A crank in an exoskeleton's joint swings through up to 120° on this fixed shaft, with two 18 × 24 × 16 drawn-cup needle bearings whose rollers run directly on it. Each bearing carries up to 6.4 kN. The shaft spans two aluminium cheeks, 5 mm thick with inner faces 60 apart. They are reamed in line from one side, 20.97 in the near cheek and 17.97 in the far one. Outside the near cheek a 1 mm cover lies flush in its recess. In the far cheek a cap 1 mm thick lies in a recess of the same depth; it has a 12.7 mm spigot, 4 long, and an M5 × 16 countersunk screw that must hold in the shaft. Sixteen are needed a year, for dry and dusty use with no relubrication planned.

Needles that run without an inner ring need a hard, true raceway, so the shaft is turned from 100Cr6, hardened and ground to 18 mm.

It goes in from the near side. The 21 mm head lets the raceway pass the first bore with room to spare, and both ends start to press only in the last millimetres, each with 0.03 of interference. With one diameter throughout, the ground surface would be dragged through a tight bore. Each land is about 3.5 long: 6,400 / (18 × 3.5) gives about 100 MPa on the aluminium.

A groove 0.8 wide and 0.3 deep under the head gives the grinding wheel room to run out. The tip has a 13 mm bore, 4.5 deep, for the cap's spigot, and an M5 thread behind it. From the head an 11 mm hole, 43 deep, takes out about 32 g and stops short of the thread.

The part in CadQuery (millimetres):

```python
"""Pivot shaft."""

import math
import cadquery as cq

LEAD_IN = 0.5
PITCH = {3: 0.5, 4: 0.7, 5: 0.8, 6: 1}
DRILL_POINT = 140
HALF = 35
INNER = 30
PIVOT = (18, 24, 16)
HEAD_D, CAP_T, LID_T, RELIEF, SHAFT_LEAD = 21, 1, 1, (0.8, 0.3), 0.3  # the pivot shaft's head, its cap, the encoder cover, the groove under the head, lead-ins
CAP_PILOT_D, CAP_PILOT_L = 13, 4


def turned(profile, start=0, way=1):
    """Revolves a profile of (radius, place along the axis)."""
    points = [(r, start + way * h) for r, h in profile]
    return cq.Workplane("XY").polyline(points).close().revolve(360, (0, 0, 0), (0, 1, 0))


def drill_tip(d):
    return d / 2 / math.tan(math.radians(DRILL_POINT / 2))


def drilled(d, depth, mouth=0):
    """Profile of a drilled hole from its mouth."""
    r = d / 2
    start = [(0, 0), (mouth / 2, 0), (r, mouth / 2 - r)] if mouth else [(0, 0), (r, 0)]
    return [*start, (r, depth), (0, depth + drill_tip(d))]


def tapped(d, depth):
    """Profile of a tapped hole from its mouth, with its deeper core hole."""
    core, core_depth = d - PITCH[d], depth + 2.5 * PITCH[d]
    return [(0, 0), (d / 2, 0), (d / 2, depth), (core / 2, depth), (core / 2, core_depth), (0, core_depth + drill_tip(core))]


SHAFT_TIP, SHAFT_NECK, SHAFT_HEAD = CAP_T - HALF, INNER + 0.1, HALF - LID_T - 0.1
PIVOT_SHAFT_PROFILE = [
    (0, SHAFT_TIP), (PIVOT[0] / 2 - SHAFT_LEAD, SHAFT_TIP), (PIVOT[0] / 2, SHAFT_TIP + SHAFT_LEAD), (PIVOT[0] / 2, SHAFT_NECK - RELIEF[0]), (PIVOT[0] / 2 - RELIEF[1], SHAFT_NECK - RELIEF[0]),
    (PIVOT[0] / 2 - RELIEF[1], SHAFT_NECK), (HEAD_D / 2 - SHAFT_LEAD, SHAFT_NECK), (HEAD_D / 2, SHAFT_NECK + SHAFT_LEAD), (HEAD_D / 2, SHAFT_HEAD), (0, SHAFT_HEAD),
]

result = (
    turned(PIVOT_SHAFT_PROFILE)
    .cut(turned(tapped(5, 16.5), SHAFT_TIP))
    .cut(turned(drilled(CAP_PILOT_D, CAP_PILOT_L + 0.5, CAP_PILOT_D + 2 * LEAD_IN), SHAFT_TIP))
    .cut(turned(drilled(11, 43), SHAFT_HEAD, -1))
)
```
